- Closes the front of a drone's electronics hub against rain and spray (IP64).
- Sits between two level plates, each 2 mm thick, with their inner faces 44 mm apart. Other pieces hold the plates apart, so the wall carries no load.
- Each plate has one slot for it, 20.3 mm long and 2.3 mm wide, in the middle of the wall's width.
- A metal block stands at each end. The blocks' flat faces are 108.5 mm apart at the wall's outer face and close inward, each at 30° to the wall's normal.
- Sealant fills the seams afterwards.
- The wall is lowered into the bottom slot before the top plate goes on.
- 50 a year.

Nothing loads this wall, so it is 2 mm phenolic laminate, about half as dense as aluminium. It is routed flat, with no tool to pay for.

Two mm behind the outer face the blocks are 106.2 mm apart. A length of 105.6 mm leaves 0.3 mm at each end, which sealant can bridge. The body is 43.7 mm high in the 44 mm gap, so the plates close on their own supports and not on the wall.

One 20 mm tab above and one below locate it. Over the tabs it measures 47.7 mm, so they end 0.15 mm inside the plates' outer faces.

A router leaves a radius in an inner corner, and that radius would hold the wall off the plate. A 3 mm round relief beside each tab removes it.

The part in FreeCAD (millimetres):

```python
"""Front wall."""

import FreeCAD as App
import Part
from FreeCAD import Vector

HUB_GAP = 44
PLATE = 2
END_WALL_L = 105.6
WALL_T = 2
TAB_L = 20
TAB_PLAY = 0.3


def quarters(x, y):
    return [(x, -y), (x, y), (-x, y), (-x, -y)]


TAB_RELIEF = 3
length = END_WALL_L

wall_y = (HUB_GAP - TAB_PLAY) / 2
tab_y = (HUB_GAP + 2 * PLATE - TAB_PLAY) / 2
tab_x = TAB_L / 2

# one quarter of the outline, from the tab's corner to the wall's corner,
# with a half-round relief beside the tab
quarter = [
    (tab_x, tab_y),
    (tab_x, wall_y),
    (tab_x + TAB_RELIEF / 2, wall_y - TAB_RELIEF / 2),
    (tab_x + TAB_RELIEF, wall_y),
    (length / 2, wall_y),
]

edges = []
start = last = None
for sx, sy in quarters(1, 1):
    points = [Vector(sx * x, sy * y, 0) for x, y in quarter]
    if sx * sy > 0:
        points.reverse()
    a, b, c, d, e = points
    if last is None:
        start = a
    else:
        edges.append(Part.LineSegment(last, a).toShape())
    edges.append(Part.LineSegment(a, b).toShape())
    edges.append(Part.Arc(b, c, d).toShape())
    edges.append(Part.LineSegment(d, e).toShape())
    last = e
edges.append(Part.LineSegment(last, start).toShape())

profile = Part.Face(Part.Wire(edges))
result = profile.extrude(Vector(0, 0, WALL_T))
Part.show(result)
```
